Guide play in a slide table is taken up by turning an eccentric, and the user needs a fine, self-contained way to turn it with a small screwdriver.

The eccentric carries a gear of module 0.4, 20 teeth, 20° pressure angle, profile shift -0.3, face width 2.5 mm. Your piece meshes with it at a centre distance of 6.4 mm and turns in a reamed 3 mm hole through 7 mm of aluminium. The gear lies directly under the inner face of that wall. The outer face is the floor of a pocket, where the screwdriver comes in. A washer of 8 mm diameter lies on this floor under the screw that locks the eccentric. That screw sits 0.3 mm off the eccentric's axis and goes round with it: the washer's centre is 6.7 mm from your axis in the middle of the setting range, and 6.1 mm half a turn from there. On the side away from the washer, the pocket ends 2.5 mm from your axis. On the gear side the table ends 3.3 mm from your axis.

The piece must not fall out. Allow 0.1 N m from the screwdriver. A separate screw locks the eccentric, so nothing loads the teeth in service. 4,000 a year.

I make gear and shaft in one piece of C45, turned, hobbed and blacked. The centre distance asks for 2 x 6.4 / 0.4 = 32 teeth in all, so mine has 12. One turn of the screwdriver moves the eccentric by 0.6 of a turn.

Twelve teeth at 20° would be undercut without a shift of nearly 0.3. I use +0.3, which also balances the mate's -0.3 and keeps the centre distance. The tip diameter is 5.84 mm, inside the table's end by 0.4 mm. Teeth are 2.5 mm wide, like the mate's.

The shaft is 2.96 mm in its 3 mm hole. The gear's shoulder stops it on one side. On the other, an E-clip in a 1.9 mm groove holds it with 0.25 mm of end play. Seated, the clip is 4.8 mm across and clears the pocket's end by 0.1 mm. In the middle of the setting range it clears the washer by 0.3 mm, but with the eccentric half a turn from there the two would overlap by 0.3 mm. So I limit the screwdriver, in the setting instructions, to a quarter turn either way from the middle: that still takes up 0.24 mm and leaves 0.18 mm between clip and washer. The slot shows the limit. With the eccentric in the middle, the fitter meshes the gears so that the slot lies across the line to the locking screw, and the user stops when it points at that screw. Twelve teeth let the slot be up to 15° off: the gap is then at least 0.14 mm and the take-up at least 0.21 mm. At 0.1 N m the groove sees about 74 MPa in shear.

The end stands 2.4 mm above the pocket's floor, with a slot 1 mm wide and 0.8 mm deep.

The part in FreeCAD (millimetres):

```python
"""Adjusting gear."""

import math
import FreeCAD as App
import Part
from FreeCAD import Vector

COLLAR_UP, SEAT_UP, LOCK_UP = 4, 6.5, 13.5  # heights along the axis: the gear's free face (z = 0 below), the wall's inner face, the pocket's floor
MODULE = 0.4
PINION_TEETH = 12
SHIFT = 0.3
BACKLASH = 0.04
PINION_SHAFT = 3
GEAR_W = SEAT_UP - COLLAR_UP


def gear_section(teeth, shift):
    """Involute teeth of 20 degrees, the first one on +x."""
    pressure = math.radians(20)
    pitch = MODULE * teeth / 2
    base, tip, root = pitch * math.cos(pressure), pitch + MODULE * (1 + shift), pitch - MODULE * (1.25 - shift)
    involute = lambda a: math.tan(a) - a
    half = (MODULE * (math.pi / 2 + 2 * shift * math.tan(pressure)) - BACKLASH) / 2 / pitch + involute(pressure)
    first = max(base, root)
    flank = [(r, half - involute(math.acos(base / r))) for r in (first + (tip - first) * k / 4 for k in range(5))]
    foot = flank[0][1]
    edges = []
    for k in range(teeth):
        at = lambda r, a: Vector(r * math.cos(a + k * math.tau / teeth), r * math.sin(a + k * math.tau / teeth), 0)
        if first > root:
            edges.append(Part.LineSegment(at(root, -foot), at(first, -foot)).toShape())
        rising = Part.BSplineCurve()
        rising.interpolate([at(r, -a) for r, a in flank])
        edges.append(rising.toShape())
        edges.append(Part.Arc(at(tip, -flank[-1][1]), at(tip, 0), at(tip, flank[-1][1])).toShape())
        falling = Part.BSplineCurve()
        falling.interpolate([at(r, a) for r, a in flank[::-1]])
        edges.append(falling.toShape())
        if first > root:
            edges.append(Part.LineSegment(at(first, foot), at(root, foot)).toShape())
        edges.append(Part.Arc(at(root, foot), at(root, math.pi / teeth), at(root, math.tau / teeth - foot)).toShape())
    return Part.Face(Part.Wire(edges))


CLIP_Z, PINION_SLOT = LOCK_UP - COLLAR_UP + 0.2, (1, 0.8)  # the clip clears the washer for a quarter turn either way from the middle; the slot shows it
PINION_L = CLIP_Z + 2.2


def pinion_shaft():
    r, groove = PINION_SHAFT / 2 - 0.02, 1.9 / 2  # groove of DIN 6799 1.9
    return [
        Part.makeCylinder(r, CLIP_Z - GEAR_W, Vector(0, 0, GEAR_W)),
        Part.makeCylinder(groove, 0.55, Vector(0, 0, CLIP_Z)),
        Part.makeCylinder(r, PINION_L - 0.3 - (CLIP_Z + 0.55), Vector(0, 0, CLIP_Z + 0.55)),
        Part.makeCone(r, r - 0.3, 0.3, Vector(0, 0, PINION_L - 0.3)),
    ]


gear = gear_section(PINION_TEETH, SHIFT).extrude(Vector(0, 0, GEAR_W))
part = gear.multiFuse(pinion_shaft()).removeSplitter()
slot = Part.makeBox(PINION_SLOT[0], 4, PINION_SLOT[1], Vector(-PINION_SLOT[0] / 2, -2, PINION_L - PINION_SLOT[1]))

result = part.cut(slot)
Part.show(result)
```
